Each arm of a gauging robot swings between two pivot screws. Each screw needs a support that bolts to a milled pad on the machine's aluminium top casting.

Datum: the pad's centre; x runs along the pad, y away from the arm, z up.
- The pivot screw is M8 × 0.75 and reaches 18 mm out from the arm's face, with its axis along y at x = 0, z = 10 mm. It is adjusted from the far side.
- The arm's face is at y = -10 mm; leave it 2 mm of clearance.
- The pad is milled over 37 × 23 mm, but the casting's pocket for the arm cuts it off at y = -6.8 mm. It has M4 threads at x = ±10.5, y = 0, and holes for 3 mm locating pins at x = ±12, y = 5. The pins stay in the support, each standing 5 mm proud of it: a round one at x = -12 and a diamond pin, relieved along x, at x = 12.
- The load is up to 300 N across the pivot axis.
- The support must go back in the same place after removal.
- 3,600 a year are needed.

All the features are straight holes in two directions, so a piece sawn from flat bar and drilled in one jig is enough. Aluminium 6061-T6 matches the casting's expansion closely and is anodised.

The block is 30 × 16 × 18 mm. Its 16 mm width puts the inner face at y = -8 mm, 2 mm from the arm, and gives the fine thread a long hold on the pivot screw. The block overhangs the pad by 1.2 mm on that side, well clear of the M4 screws. A height of 18 mm leaves 4 mm of metal above the M8 thread.

Two 4.5 mm holes pass the M4 screws, 4.2 mm from the thread. The locating holes are reamed to 3 mm, 5 mm deep. They sit 24 mm apart, with walls of 1.5 mm to the block's edges, because a wider spacing holds the pivot axis squarer. The round pin is pressed in. The diamond pin is bonded with its relief turned along x, so that a small error in the spacing of the pad's holes does not keep the block from going on.

The model, in CadQuery:

```python
"""Pivot block."""

import cadquery as cq

BLOCK, BLOCK_AXIS, BLOCK_PITCH = (30, 16, 18), 10, 21
BLOCK_DOWEL = (3, 10)
HINGE_DOWELS = [(s * 12, 5) for s in (-1, 1)]  # in an arm's block, on the side away from the arm; they hold it square within 0.1 degrees
PIVOT_THREAD = 8
LEAD_IN = 0.4


def reamed_hole(d, depth, lead):
    """A blind hole's tool, up from the origin: a countersink, the reamed bore and the drill's point."""
    r = d / 2
    core = r - 0.04
    deep = depth + 1  # How deep the full diameter of the drill goes.
    return (
        cq.Workplane("XZ")
        .polyline([
            (0, 0), (r + lead, 0), (r, lead), (r, depth),
            (core, depth), (core, deep), (0, deep + 0.6 * core),
        ])
        .close()
        .revolve(360, (0, 0, 0), (0, 1, 0))
    )


part = (
    cq.Workplane("XY")
    .box(*BLOCK, centered=(True, True, False))
    .faces("<Y").workplane(origin=(0, 0, BLOCK_AXIS))
    .hole(PIVOT_THREAD)
    .faces(">Z").workplane(origin=(0, 0, 0))
    .pushPoints([(s * BLOCK_PITCH / 2, 0) for s in (-1, 1)])
    .hole(4.5)
)

dowel_hole = reamed_hole(BLOCK_DOWEL[0], BLOCK_DOWEL[1] / 2, LEAD_IN)
for x, y in HINGE_DOWELS:
    part = part.cut(dowel_hole.translate((x, y, 0)))

result = part
```
